In a shielded RJ45 jack, the metal shell of the plug has to touch the metal housing on both sides. One of these pieces lies in each side wall of the port. Datum: the jack's front face for y (back), the port's middle for x, mm.

- Groove in the housing: floor at x 6.5 at the front, opening outward by 0.5°; 2.8 high at the front, opening by 0.5° a side; from y 1.0 to 10.7, entered from behind.
- Port wall at x 5.95; plug 11.68 wide, sliding in from the front and stopping at y 7.7. It must not catch the piece or push it out.
- A plastic ear covers the groove from y 7.7 to 8.85, at x 6.23 at its front.
- A circuit board closes the groove at y 10.7.
- Indoors, -10 to 60 °C.
- 1,000,000 a year.

There is only 0.55 between groove floor and port wall, so the spring is thin strip: 301 stainless, rolled full hard so that the bow springs back, 0.1 thick and 2.6 wide, stamped and bent in a progressive die with radii of 0.5.

It is a shallow bow. Its crest, at y 3.6, stands 0.85 above the flat ends and reaches x 5.57. The plug's side is at x 5.84, so each bow is pressed 0.27 flatter and keeps touching if the plug sits a little to one side.

The front end lies flat in the groove, behind the port wall, where the plug cannot catch it. Flattening the bow pushes that end forward by about 0.15, and it has 0.35 of room.

At the rear, a small tooth on each edge makes the strip 3.04 wide. The groove is about 2.96 there, so the teeth bite into its walls. They hold the spring and give a sure contact with the housing.

The part in CadQuery (millimetres):

```python
"""Ground spring, drawn lying flat: y runs back from the jack's front face, x across the strip from its middle,
and z from the groove's floor toward the middle of the port."""

import cadquery as cq

GAP = 0.1
BOARD_Y = 10.7
SPRING_W, SPRING_T, SPRING_R, SPRING_HUMP, SPRING_HEEL, SPRING_CREST = 2.6, 0.1, 0.5, 0.87, 9.2, 3.5
SPRING_LINE = [(y, SPRING_T / 2 + SPRING_HUMP * (y == SPRING_CREST)) for y in (BOARD_Y - GAP, SPRING_HEEL, SPRING_CREST, 1.8, 1.35)]
SPRING_TOOTH = [(SPRING_W / 2 + out, y) for out, y in ((0, 10.2), (0.22, 10.2), (0.22, 10.0), (0, 9.4))]


def bent_strip(corners, width, thickness, radius):
    """Strip along a middle line of (y, z) corners."""
    points = [cq.Vector(0, y, z) for y, z in corners]
    path = cq.Wire.makePolygon(points).fillet(radius + thickness / 2)
    return cq.Workplane("XZ", origin=points[0]).rect(width, thickness).sweep(path)


strip = bent_strip(SPRING_LINE, SPRING_W, SPRING_T, SPRING_R)

# teeth bite the groove's walls
tooth = cq.Workplane("XY").polyline(SPRING_TOOTH).close().extrude(SPRING_T)

result = strip.union(tooth).union(tooth.mirror("YZ"))
```
